Frame the window in front of a drone's zoom camera and close its case against rain.

Distances are ahead of the tilt axis, with the lens axis as centre. The plastic case ends 38 mm ahead. Its mouth is a rounded oval, 82 mm wide and 92 mm high, with a 1.6 mm wall. Two 2.2 mm self-tapping screws come down through the case's top, 32 mm ahead and 16 mm either side of centre; their heads seat 45.5 mm up.

The lens barrel is 48 mm in diameter and ends 43 mm ahead. The glass is 64 × 52 mm and 1.5 mm thick, and must not touch it. Leave at least 60 × 48 mm of it clear. Keep the frame within 75 mm of the tilt axis, about which it swings.

Loads are wind and handling. Quantity 120 a year.

The frame has steps on both faces and hidden screw lugs, so it is printed in PA12 like a small casting without a mould.

Its front stands 50 mm ahead, and its top edge then swings at 67 mm from the tilt axis. The glass is bonded from behind into a 64.3 × 52.3 mm seat, against a 1.5 mm lip that shields its edge; a knock on the glass itself is held by the adhesive alone. Its back is 47 mm ahead, 4 mm clear of the lens. The opening is 60 × 48 mm.

A 2 mm flange covers the case's mouth. Behind it a collar 1.6 mm thick enters the case by 10 mm with 0.25 mm of gap; it centres the frame and makes rain turn a corner. Two lugs inside the collar have 1.7 mm pilot holes for the screws. Left square, the outer top corner of each lug would stand 0.4 mm above the collar and overlap the case's wall by 0.1 mm. A 1.5 mm chamfer along the lug keeps this corner within the collar's wall, so the gap is clear all round. The snout is trimmed to 68 mm wide, just more than the glass needs.

CAD program (CadQuery, mm):

```python
"""Camera bezel. The origin is where the lens axis meets the tilt axis; ahead is -y and up is +z."""

import math
import cadquery as cq

CAMERA_N = 2.5
CAMERA_WALL = 1.6
CAMERA_FRONT = -50
CAMERA_ROWS = [(-38, 41, 46), (20, 41, 46), (48, 40.5, 45), (64, 37, 41), (74, 29, 32), (79, 16, 18)]
SNOUT_W = 68
WINDOW = (60, 48)
BEZEL_SCREWS = (-16, 16)
LUG_CHAMFER = 1.5  # keeps the outer top corner of each screw lug within the collar's wall


def polar(r, angle):
    return r * math.cos(math.radians(angle)), r * math.sin(math.radians(angle))


def oval_point(w, front, rear, n, angle):
    """On a full oval, angle 0 at the bottom and 90 at +x; front and rear are its half heights below and above the centre."""
    c, s = polar(1, angle)
    length = front if c > 0 else rear
    k = (abs(s) ** n + abs(c) ** n) ** (-1 / n)
    return w * s * k, -length * c * k


def camera_front(y, inset=0):
    _, w, h = CAMERA_ROWS[0]
    points = [oval_point(w - inset, h - inset, h - inset, CAMERA_N, a) for a in range(0, 360, 15)]
    return cq.Workplane("XZ", origin=(0, y, 0)).spline(
        points, periodic=True, parameters=list(range(len(points) + 1)), makeWire=True
    )


BEZEL_SCREW_Y, BEZEL_SCREW_Z = CAMERA_ROWS[0][0] + 6, CAMERA_ROWS[0][2] - 0.5

front = CAMERA_ROWS[0][0]
bezel = (
    camera_front(CAMERA_FRONT, 1)
    .extrude(CAMERA_FRONT - front)
    .intersect(cq.Workplane("XY").box(SNOUT_W, 200, 200))
    .union(camera_front(front).extrude(2))
    .union(camera_front(front, CAMERA_WALL + 0.25).extrude(-10))
    .cut(camera_front(front, 2 * CAMERA_WALL + 0.25).extrude(-10))
)

top = BEZEL_SCREW_Z - 4
lug = [(-3, top - 7), (3, top - 7), (3, top - LUG_CHAMFER), (3 - LUG_CHAMFER, top), (-3, top)]  # outward from its screw, height
for x in BEZEL_SCREWS:
    bezel = bezel.union(
        cq.Workplane("XZ", origin=(0, front, 0))
        .polyline([(x + math.copysign(1, x) * out, z) for out, z in lug])
        .close()
        .extrude(-10)
    )

recess = (
    cq.Workplane("XZ", origin=(0, CAMERA_FRONT + 1.5, 0))
    .rect(WINDOW[0] + 4.3, WINDOW[1] + 4.3)
    .extrude(-3)
    .edges("|Y")
    .fillet(6)
)
cavity = (
    camera_front(CAMERA_FRONT + 4, 3)
    .extrude(CAMERA_FRONT + 4 - front)
    .intersect(cq.Workplane("XY").box(SNOUT_W - 3.2, 200, 200))
)
window = (
    cq.Workplane("XZ", origin=(0, CAMERA_FRONT, 0))
    .rect(*WINDOW)
    .extrude(-3)
    .edges("|Y")
    .fillet(4)
)
screw_holes = (
    cq.Workplane("XY", origin=(0, BEZEL_SCREW_Y, BEZEL_SCREW_Z))
    .pushPoints([(x, 0) for x in BEZEL_SCREWS])
    .circle(0.85)
    .extrude(-12)
)

result = bezel.cut(recess).cut(cavity).cut(window).cut(screw_holes)
```
